A bench robot's swinging forearm links roll joint and wrist. Measured forward from the elbow axis along the roll axis, the roll reducer's turning flange (Ø82, eight M4 on Ø74) faces it at 96 mm, a 70x85x7 lip seal sits at 71 to 78, a 40 mm square belt motor, 87 long, crosses it at 180, a connector panel (87x31) faces forward at 177, 67 above the axis, and the pitch axis lies at 270, where the wrist drum (Ø82, 64 wide) hangs between a reducer (Ø50 body, six M3 on Ø57) and a trunnion (Ø33, four M3 on Ø43), both seated 40 from the centre plane. A guard tube for the wires (flange Ø42, 3 thick, neck Ø28) is held between the part and the roll reducer's flange. At 171° of roll either way a steel finger on the elbow, which reaches to 70 mm at radius 42 to 48, stops the part with 2.1 kN. At 121° either way the wrist's flank, 32.8 from its centre line, lands on a 36x14x8 rubber stop, its middle 37 from the pitch axis along the wrist, with 4 kN; belt and wires need access, the air is dusty, and 1,000 are needed a year.

The part swings with the load, so weight counts, and it is hollow with openings on several sides. A356 gravity die cast round one sand core suits that at 1,000 a year.

Seal seat, reducer room and the Ø82 flange seat are all bored from the rear, so they share one axis. In front, a fork 68 mm wide leaves the wrist 2 mm on each side, and its root is cleared to radius 44, 3 mm off the drum. The cheeks are 6 mm thick at the reducer and trunnion seats.

Both long sides are open inside a 5 mm rim, one for the belt and one for the wires, and take covers. The Ø6 hole for the pitch axis's zero pin runs through the 7 mm cheek from the wire side into the fork, and left open it would let dust in past the cover. So a rubber plug, pushed in from the wire side, closes it whenever the pin is out. Its Ø8 head keeps it from slipping through into the fork. Its stem, Ø6.3 and 6 mm long, grows to 6.6 mm as the hole squeezes it, and so ends inside the cheek, clear of the wrist. A hump on top carries the connector panel. The motor drops in from the belt side onto a milled pad with two M4 threads, 56 mm apart.

The rubber stops sit in cast rebates in the fork's root. Their walls flare by 20°, so the squeezed rubber can bulge.

The model, in CadQuery:

```python
"""Forearm. The origin lies on the roll axis (J4), 30 above the elbow axis (J3); forward is -y, up is +z and the belt side is +x. J5 is the pitch axis."""

import math
import cadquery as cq

FOREARM = 270
J5_RANGE = 120  # each way
STOP_PAST = 1  # J5 meets its buffers so many degrees past each end of the range
RIM = 5
PITCH = {3: 0.5, 4: 0.7}
CENTRE = ((0, 0),)


def polar(r, *angles):
    return tuple((r * math.cos(math.radians(a)), r * math.sin(math.radians(a))) for a in angles)


def bolt_circle(pcd, count):
    return polar(pcd / 2, *((k + 0.5) * 360 / count for k in range(count)))


def both_sides(*points):
    return tuple((side * u, v) for u, v in points for side in ((1, -1) if u else (1,)))


CUP_FLANGE, CUP_BODY, CUP_HOLES = 64, 50, bolt_circle(57, 6)  # J5, a strain-wave unit with a crossed-roller bearing
HOLLOW_FLANGE, HOLLOW_HOLES = 82, bolt_circle(74, 8)  # J4, a strain-wave unit with a hollow input shaft
HOLLOW_LENGTH = 42
DECK = 8
PILOT_DEPTH = 2
GUARD_FLANGE = 42
GUARD_FLANGE_THICK = 3
GUARD_PILOT = 28
GUARD_PIN_R = 17.5
TONGUE_TURN = 90
J5_MOTOR_Y = 90 - FOREARM
PLATE_SLOTS = both_sides((28, 0))
TRUNNION_FLANGE, TRUNNION_PILOT, TRUNNION_HOLES = 52, 33, bolt_circle(43, 4)  # 6806 bearing
SPOT_FACE = 1.6
EARTH_BOSS = 11
ZERO_PIN = 6
ZERO_AT = polar(31, 90)  # from the joint's axis
ZERO_NOTCH = (3, 1.2, 3.5)  # at the zero of J4 a 3 mm key lies in a notch in each rim: width, depth, length
BARREL_R = 52
J4_SEAT = -54
J4_SEAL = (70, 85, 7)  # shaft, seat, width
J4_STOP_AT = 300
J4_LUG, J4_LUG_HALF, J4_LUG_HEIGHT = (43.5, 49.5), 5.5, 6  # radii, degrees, mm
NECK = ((0, 71), (52, 71), (52, 80, 10), (49.5, 94, 10), (49.5, 215), (0, 215))
FORE_REAR, FORE_STEP, FORE_HIGH, FORE_TIP_R, FORE_CORNER = -98, -218, 45, 42, 13
FORE_HALF = 50
FORE_FLOOR = 41
FORK_GAP = 34
FORK_ROOT = ((-189, 56), (-224, 6, 12), (-224, -6, 12), (-189, -56))
J5_BUFFER, J5_BUFFER_AT = (36, 14, 8), 37  # its middle, along the wrist from J5
J5_REBATE_PLAY, J5_REBATE_FLARE, J5_REBATE_FLOOR = 0.3, 20, 6  # the flare leaves the buffer room to bulge
FORE_SCREWS = ((-307, 0), (-198, 39), (-198, -39), (-105.5, 37.5), (-105.5, -37.5))
FORK_BLEND = 10
HUMP_Y, HUMP_Z, HUMP_OVAL = -177, 67, (44, 16)
HUMP_SIDE = ((-146, 88, 12), (-108, 44), (-108, 30))
HUMP_PAD, HUMP_PAD_Z, HUMP_PAD_HOLES = (-17, 17, -126, -105, 4), 61, both_sides((8, -112))
USER_SCREWS = both_sides((36.5, 0), (0, 12))
USER_WINDOW = (60, 17)
CLAMP_AT = (37, -191)
J5_SEAT, FORE_BRIDGE, FORE_PAD, FORE_EARTH = 40, -228, 44, (29, -122, -26)
WRIST_R = 41
WRIST_FLANK = 32.8
BRIDGE_SCREWS = both_sides((20, 0))
WAYS = {"+X": ((0, 1, 0), (1, 0, 0)), "-X": ((0, -1, 0), (-1, 0, 0)), "+Y": ((-1, 0, 0), (0, 1, 0)),
        "-Y": ((1, 0, 0), (0, -1, 0)), "+Z": ((1, 0, 0), (0, 0, 1)), "-Z": ((1, 0, 0), (0, 0, -1))}


def facing(way, x=0, y=0, z=0):
    """The plane through a point that looks along one of the piece's axes."""
    return cq.Plane((x, y, z), *WAYS[way])


SIDE = facing("+X")
FRONT = facing("-Y")
TOP = facing("+Z")


def rounded(wire, corners):
    """The sketch inside a wire, rounded at its (u, v, radius) corners."""
    sketch = cq.Sketch().face(wire)
    for u, v, radius in (c for c in corners if len(c) > 2):
        sketch = sketch.vertices(cq.selectors.NearestToPointSelector((u, v, 0))).fillet(radius).reset()
    return sketch


def outline(corners):
    """A polygon of (u, v) or (u, v, radius) corners."""
    return rounded(cq.Wire.makePolygon([cq.Vector(c[0], c[1], 0) for c in corners], close=True), corners)


def oblong(u0, u1, v0, v1, radius):
    return outline([(u, v, radius) for u, v in ((u0, v0), (u1, v0), (u1, v1), (u0, v1))])


def centred(width, height, radius):
    return oblong(-width / 2, width / 2, -height / 2, height / 2, radius)


def prism(sketch, start, end, plane, taper=0):
    """Extrudes a sketch between two heights over a plane."""
    return cq.Workplane(plane).workplane(offset=start).placeSketch(sketch).extrude(end - start, taper=taper)


def turned(profile, plane, at=CENTRE):
    """Revolves (radius, height) corners about a plane's normal, at each of the points."""
    solid = cq.Workplane("XZ").placeSketch(outline(profile)).revolve(360, (0, 0, 0), (0, 1, 0)).solids().val()
    places = [plane.location * cq.Location((u, v, 0)) for u, v in at]
    return cq.Workplane(obj=cq.Compound.makeCompound([solid.moved(place) for place in places]))


def rod(d, start, end, plane, at=CENTRE):
    """Round bosses or holes between two heights over a plane."""
    return cq.Workplane(plane).workplane(offset=start).pushPoints(at).circle(d / 2).extrude(end - start)


def bore(plane, d, depth, lead=0):
    """A machined round seat below a plane; lead is its entry chamfer."""
    mouth = [(d / 2, -lead), (d / 2 + lead, 0)] if lead else [(d / 2, 0)]
    return turned([(0, -depth), (d / 2, -depth), *mouth, (0, 0)], plane)


def holes(plane, at, d, depth, kind="tap"):
    """A pattern of holes below a plane: tap (depth is the thread's) or ream. The drill goes deeper and has a 140 degree point."""
    under, beyond = (PITCH[d], 2 * PITCH[d]) if kind == "tap" else (0.2, 1)
    r, end = round(d - under, 2) / 2, depth + beyond
    tip = r * math.tan(math.radians(20))
    return turned([(0, -end - tip), (r, -end), (r, -depth), (d / 2, -depth), (d / 2, 0), (0, 0)], plane, at)


def opening(side, screws, boss):
    """What a cover's rim and screw bosses leave open."""
    return side.copy().push(screws).circle(boss / 2, mode="s").reset()


def forearm_side(inset=0):
    high, r = FORE_HIGH - inset, FORE_TIP_R - inset
    lean = math.degrees(math.atan2(FORE_HIGH - FORE_TIP_R, FOREARM + FORE_STEP + 10))
    (u, v), = polar(r, 90 + lean)
    upper = [(FORE_REAR - inset, high, FORE_CORNER - inset), (FORE_STEP + 10, high, 200 - inset)]
    lower = [(c[0], -c[1], c[2]) for c in upper[::-1]]
    corners = [*lower, (FORE_REAR + 1.2 - inset, 0, 200 - inset), *upper]
    wire = (
        cq.Workplane("XY")
        .moveTo(u - FOREARM, v)
        .threePointArc((-FOREARM - r, 0), (u - FOREARM, -v))
        .polyline([c[:2] for c in corners], includeCurrent=True)
        .close()
        .val()
    )
    return rounded(wire, corners)


def hump(front, inset=0):
    """The oval housing of the user connections on top of the forearm; its front leans back for draft."""
    a, b = (s - inset for s in HUMP_OVAL)
    side = outline([*((c[0] - 1.2 * inset, *c[1:]) for c in HUMP_SIDE[::-1]), (front, 88), (front - 1.5, 30)])
    return (
        cq.Workplane(FRONT)
        .workplane(offset=100)
        .moveTo(-a - 1.5, 30)
        .lineTo(a + 1.5, 30)
        .lineTo(a, HUMP_Z)
        .ellipseArc(a, b, 0, 180)
        .close()
        .extrude(100)
        .intersect(prism(side, -50, 50, SIDE))
    )


def j4_lug():
    middle = J4_STOP_AT - 180
    inner, outer = (polar(r, middle - J4_LUG_HALF, middle, middle + J4_LUG_HALF) for r in J4_LUG)
    return (
        cq.Workplane(FRONT)
        .workplane(offset=NECK[0][1])
        .moveTo(*outer[0])
        .threePointArc(outer[1], outer[2])
        .lineTo(*inner[2])
        .threePointArc(inner[1], inner[0])
        .close()
        .extrude(-J4_LUG_HEIGHT)
    )


def forearm_skin():
    return (
        turned(NECK, FRONT)
        .union(j4_lug())
        .union(prism(forearm_side(), -FORE_HALF, FORE_HALF, SIDE))
        .union(hump(HUMP_Y - 1.2))
        .union(prism(oblong(*HUMP_PAD), FORE_HIGH - 2, HUMP_PAD_Z, TOP, taper=5))
    )


def forearm_room():
    shelf, high = J4_SEAT - HOLLOW_LENGTH, FORE_HIGH - RIM
    pocket = opening(forearm_side(RIM), FORE_SCREWS, 10)
    inside = outline([*((c[0] + 6, *c[1:]) for c in FORK_ROOT), (0, -56), (0, 56)])
    inside = inside.face(oblong(-FOREARM, shelf - DECK, 0.5 - high, high - 0.5, 3), mode="i")

    fork = (
        prism(outline([*FORK_ROOT[::-1], (-320, 56), (-320, -56)]), -FORK_GAP, FORK_GAP, SIDE)
        .edges()
        .filter(lambda e: abs(e.Center().x) > FORK_GAP - 1 and e.Center().y > FORK_ROOT[1][0] - 1)
        .chamfer(FORK_BLEND)
        .union(rod(2 * WRIST_R + 6, -FORK_GAP, FORK_GAP, SIDE, [(-FOREARM, 0)]))
    )

    # the buffer at one end of J5's range; the other lies half a turn about the roll axis away
    width, length = (size + 2 * J5_REBATE_PLAY for size in J5_BUFFER[:2])
    seat = cq.Plane(
        cq.Location((0, -FOREARM, 0), (1, 0, 0), -J5_RANGE - STOP_PAST)
        * facing("-Z", 0, -J5_BUFFER_AT, WRIST_FLANK + J5_BUFFER[2]).location
    )
    rebate_wall = prism(centred(width + 2 * RIM, length + 2 * RIM, RIM), -J5_REBATE_FLOOR, 0, seat, taper=-J5_REBATE_FLARE)
    rebate = prism(centred(width, length, 2), 0, J5_BUFFER[2], seat, taper=-J5_REBATE_FLARE)

    room = (
        prism(inside, 1 - FORK_GAP, FORK_GAP - 1, SIDE)
        .union(prism(opening(inside, FORE_SCREWS, 11), -FORE_FLOOR, 0, SIDE))
        .union(hump(HUMP_Y + 8, RIM).intersect(cq.Workplane("XY").box(2 * FORK_GAP - 4, 400, 200)))
    )
    for side in (1, -1):
        room = room.union(prism(pocket, side * FORE_FLOOR, side * (FORE_HALF + 2), SIDE))
    room = (
        room.cut(rod(10, -FORE_FLOOR, -FORE_PAD, SIDE, [(FORE_BRIDGE, u) for u, _ in BRIDGE_SCREWS]))
        .union(prism(oblong(J5_MOTOR_Y - 22, J5_MOTOR_Y + 22, -22, 22, 3), 0, FORE_HALF, SIDE))
        .cut(rod(EARTH_BOSS, FORE_EARTH[0] - SPOT_FACE, FORK_GAP, SIDE, [FORE_EARTH[1:]]))
    )
    for turn in (0, 180):
        room = room.cut(rebate_wall.rotate((0, 0, 0), (0, 1, 0), turn))
    room = room.union(fork)
    for turn in (0, 180):
        room = room.union(rebate.rotate((0, 0, 0), (0, 1, 0), turn))
    return (
        room.union(rod(CUP_BODY - 4, 0, FORE_HALF, SIDE, [(-FOREARM, 0)]))
        .union(rod(TRUNNION_PILOT - 4, -FORE_HALF, 0, SIDE, [(-FOREARM, 0)]))
        .union(rod(HOLLOW_FLANGE - 2, NECK[0][1] - 2, -shelf - PILOT_DEPTH, FRONT))
    )


forearm = forearm_skin().cut(forearm_room())

# The seats in the fork: reducer flange on +x, trunnion on -x
cheek = J5_SEAT - FORK_GAP
near, far = facing("+X", J5_SEAT, -FOREARM), facing("-X", -J5_SEAT, -FOREARM)
forearm = (
    forearm.cut(bore(facing("+X", FORE_HALF, -FOREARM), CUP_FLANGE + 1, FORE_HALF - J5_SEAT))
    .cut(bore(near, CUP_BODY, cheek + 1, 0.5))
    .cut(holes(near, CUP_HOLES, 3, cheek + 2))
    .cut(bore(facing("-X", -FORE_HALF, -FOREARM), TRUNNION_FLANGE + 1, FORE_HALF - J5_SEAT))
    .cut(bore(far, TRUNNION_PILOT, cheek + 1, 0.5))
    .cut(holes(far, TRUNNION_HOLES, 3, cheek + 2))
)

# Motor pad and plate screws
plate = facing("+X", J5_SEAT, J5_MOTOR_Y)
forearm = (
    forearm.cut(prism(centred(48, 69, 6.5), 0, FORE_HALF - J5_SEAT, plate))
    .cut(holes(plate, [(v, u) for u, v in PLATE_SLOTS], 4, 9))
)

# Cover, cable bridge and earth screws, and the zero pin hole
forearm = (
    forearm.cut(holes(facing("+X", FORE_HALF), FORE_SCREWS, 3, 8))
    .cut(holes(facing("-X", -FORE_HALF), [(-u, v) for u, v in FORE_SCREWS], 3, 8))
    .cut(holes(facing("-X", -FORE_PAD, FORE_BRIDGE), [(v, u) for u, v in BRIDGE_SCREWS], 3, 7.5))
    .cut(bore(facing("-X", FORE_EARTH[0] - SPOT_FACE, *FORE_EARTH[1:]), EARTH_BOSS + 3, SPOT_FACE))
    .cut(holes(facing("+X", FORE_FLOOR), [FORE_EARTH[1:]], 4, FORE_FLOOR - FORE_EARTH[0] + 2))
    .cut(holes(facing("-X", -FORE_FLOOR, -FOREARM), ZERO_AT, ZERO_PIN, FORE_FLOOR - FORK_GAP + 1, "ream"))  # a rubber plug closes it when the pin is out
)

# Seal seat, reducer room and the round-bottomed zero notch in the neck's rim
neck_y = -NECK[0][1]
_, seal_seat, seal_width = J4_SEAL
notch_width, notch_depth, notch_length = ZERO_NOTCH
notch = (
    cq.Workplane(facing("+Y", y=neck_y))
    .pushPoints([(0, -(BARREL_R - notch_depth + 2 * notch_width))])
    .slot2D(4 * notch_width, notch_width, 90)
    .extrude(-notch_length)
)
forearm = (
    forearm.cut(bore(facing("+Y", y=neck_y), seal_seat, seal_width, 0.5))
    .cut(bore(facing("+Y", y=neck_y - seal_width), HOLLOW_FLANGE + 1, HOLLOW_LENGTH - J4_SEAT - PILOT_DEPTH + neck_y - seal_width))
    .cut(notch)
)

# Accessory holes
forearm = forearm.cut(holes(facing("+Z", z=HUMP_PAD_Z), HUMP_PAD_HOLES, 4, 8))

# The seats for the hollow reducer's flange and its guard tube
shelf_y = J4_SEAT - HOLLOW_LENGTH
shelf, floor = facing("+Y", y=shelf_y), facing("+Y", y=shelf_y - GUARD_FLANGE_THICK)
forearm = (
    forearm.cut(bore(facing("+Y", y=shelf_y + PILOT_DEPTH), HOLLOW_FLANGE, PILOT_DEPTH))
    .cut(bore(shelf, GUARD_FLANGE + 0.5, GUARD_FLANGE_THICK))
    .cut(bore(floor, GUARD_PILOT, DECK - GUARD_FLANGE_THICK + 1, 0.5))
    .cut(holes(floor, polar(GUARD_PIN_R, TONGUE_TURN), 3, DECK - GUARD_FLANGE_THICK + 1, "ream"))
    .cut(holes(shelf, HOLLOW_HOLES, 4, DECK + 2.5))
)

# User plate face, window and screws, and the hose clamp screw
user = facing("-Y", y=HUMP_Y, z=HUMP_Z)
forearm = (
    forearm.cut(prism(oblong(-54, 54, HUMP_Y - 14, HUMP_Y, 6.5), -33.5, 0, facing("+Z", z=HUMP_Z + 17)))
    .cut(prism(centred(*USER_WINDOW, 6.5), -10, 0, user))
    .cut(holes(user, USER_SCREWS, 3, 7.5))
    .cut(holes(facing("+Z", z=FORE_HIGH), [CLAMP_AT], 4, 8.5))
)

result = forearm
```
